- At the outer end of a rock breaker's boom, this cheek carries two 80 mm pins: the elbow and the lift cylinder's end.
- Datum: the boom's foot pin, x along the boom, y toward its back. The elbow is at (2,400, 0) and the lift pin at (1,925, −305).
- It is welded to the boom's side plate, 12 mm thick, which spans y = −160 to 80 and ends at x = 2,180.
- Both pins are locked from this side. Each keeper has two M16 bolts, 96 mm apart, on a line 54 mm from the pin's centre: toward the foot at the elbow, and toward the boom's back, at 95° to x, at the lift pin.
- Loads: about 400 kN at the elbow, 370 kN at the lift pin, half of each on this cheek.
- Make 40 a year.

Both pins lie off the box, one 220 mm beyond its end and one 145 mm below it. I hold them in a single plate, so much of the force between lift cylinder and elbow passes straight through it and not through two sets of welds.

At 25 mm thick the bores see 100 MPa at the elbow and 92 MPa at the lift pin. The heads have radii of 100 and 95 mm, which also hold the keeper bolts. The lower edge runs down to the lift pin through a 40 mm hollow, so there is no sharp notch where the plate leaves the box. Toward the foot the cheek narrows to a rounded point at about x = 1,405.

A slot 72 mm wide gives another 1.07 m of weld to the side plate.

It is laser-cut from S355. Bores and M16 threads follow after welding, in line with the opposite cheek.

The part in CadQuery (millimetres):

```python
"""Near head cheek."""

import math
import cadquery as cq

BOOM_LENGTH = 2400
ELBOW = (BOOM_LENGTH, 0)
LIFT_END = (1925, -305)
MAIN_PIN = 80
CHEEK = 25
BIG_KEEPER = dict(bolt=16, pitch=96, offset=14)
KEEPER_WAY = dict(elbow=180, lift_end=95)


def belt(*wheels):
    """An outline drawn anticlockwise round circles (x, y, radius). A negative radius is a hollow."""
    spans = zip(wheels, wheels[1:] + wheels[:1])
    headings = [
        math.atan2(by - ay, bx - ax) + math.asin((r - s) / math.hypot(bx - ax, by - ay))
        for (ax, ay, r), (bx, by, s) in spans
    ]
    outline = cq.Workplane("XY")
    for k, (x, y, r) in enumerate(wheels):
        before, after = headings[k - 1], headings[k]
        turn = math.copysign(math.copysign(1, r) * (after - before) % math.tau, r)
        start, middle, end = [
            (x + r * math.sin(heading), y - r * math.cos(heading))
            for heading in (before, before + turn / 2, after)
        ]
        outline = outline.lineTo(*start) if k else outline.moveTo(*start)
        outline = outline.threePointArc(middle, end)
    return outline.close()


def slot(start, end, width):
    dx, dy = end[0] - start[0], end[1] - start[1]
    return (
        cq.Workplane("XY")
        .center((start[0] + end[0]) / 2, (start[1] + end[1]) / 2)
        .slot2D(math.hypot(dx, dy) + width, width, math.degrees(math.atan2(dy, dx)))
    )


def pivot(at, diameter, keeper_way, keeper=BIG_KEEPER):
    """The bore for a pin, and the two tapped holes for its keeper."""
    bolts = [(diameter / 2 + keeper["offset"], s * keeper["pitch"] / 2) for s in (-1, 1)]
    return (
        cq.Workplane("XY", origin=(*at, 0))
        .transformed(rotate=(0, 0, keeper_way))
        .circle(diameter / 2)
        .pushPoints(bolts)
        .circle(keeper["bolt"] / 2)
    )


outline = belt((*ELBOW, 100), (1590, 38, 30), (1430, -48, 25), (1595, -120, 30), (1790, -190, -40), (*LIFT_END, 95))

result = (
    outline.extrude(CHEEK)
    .cut(slot((1610, -30), (2030, 5), 72).extrude(CHEEK))
    .cut(pivot(ELBOW, MAIN_PIN, KEEPER_WAY["elbow"]).extrude(CHEEK))
    .cut(pivot(LIFT_END, MAIN_PIN, KEEPER_WAY["lift_end"]).extrude(CHEEK))
)
```
